Each side of a prosthetic knee has a front link that swings about its lower end. No shaft can cross the middle of the knee there, so every link needs its own short pivot, carried by an aluminium side plate. Distances count outward from the plate's outer face.

- Side plate: 8 mm thick. A nut for an M5 screw fills its inner 5.8 mm, on the pivot's axis.
- Link: 6 mm thick, from 1 to 7 mm. It holds a PTFE-lined bush, bore 10.06 mm, whose flange faces the plate and has a 0.8 mm chamfer at its mouth.
- A 19 mm cap outside keeps the link on. Its M5 screw runs along the axis into the nut. The link must stay free when the screw is tight.
- Load: 3.4 kN across the axis at proof load.
- Motion: up to 20° at every step, dry, for three million steps.
- Sweat and rain reach it.
- Quantity: 100 a year.

A short cantilever needs a broad root. The pin has a flange of 18 mm, 2 mm thick, pressed into a recess of the side plate, and the cap's own screw pulls it down there through a 5.5 mm hole. So one screw holds both cap and pin.

The journal is 10.02 mm, to suit the bush. The load acts about 4 mm from the flange: 3,400 × 4 / 90 mm³ gives 151 N/mm², which is modest even for a hollow pin. Wear and cracks at the root matter more. Hence stainless 420, turned, hardened to 52 HRC and ground, with an R0.8 fillet that fits within the chamfer of the bush's mouth. A larger fillet would foul the bush.

The journal is 7.2 mm long, 0.2 mm more than gap and link together. The cap therefore clamps on the pin's end, and the link keeps its play.

The part in build123d (millimetres):

```python
"""Stub pin. z = 0 is the side plate's outer face. The flange, below it, is sunk in the plate; the cap's screw runs through to the nut and clamps it there."""

from build123d import *

GAP = 1  # between two layers, filled by a bush's flange
FRONT_LINK_T = 6
LIGHT_PRESS = 0.02
END_PLAY = 0.2
LEAD = 0.3  # chamfer of the journal's outer end
CLEARANCE = {3: 3.4, 4: 4.5, 5: 5.5, 6: 6.6, 10: 11}
PIN_D = 10
JOURNAL_D = PIN_D + LIGHT_PRESS
STUB_FLANGE_D, STUB_FLANGE_T, STUB_ROOT_R = 18, 2, 0.8
ON_FLOOR = (Align.CENTER, Align.CENTER, Align.MIN)
HANGING = (Align.CENTER, Align.CENTER, Align.MAX)
STUB_L = GAP + FRONT_LINK_T + END_PLAY

with BuildPart() as pin:
    Cylinder((STUB_FLANGE_D + LIGHT_PRESS) / 2, STUB_FLANGE_T, align=HANGING)
    Cylinder(JOURNAL_D / 2, STUB_L, align=ON_FLOOR)
    fillet(pin.edges().filter_by(GeomType.CIRCLE).filter_by_position(Axis.Z, 0, 0).sort_by(SortBy.RADIUS)[0], STUB_ROOT_R)
    chamfer(pin.edges().group_by(Axis.Z)[-1], LEAD)
    Hole(CLEARANCE[5] / 2)

result = pin.part
```
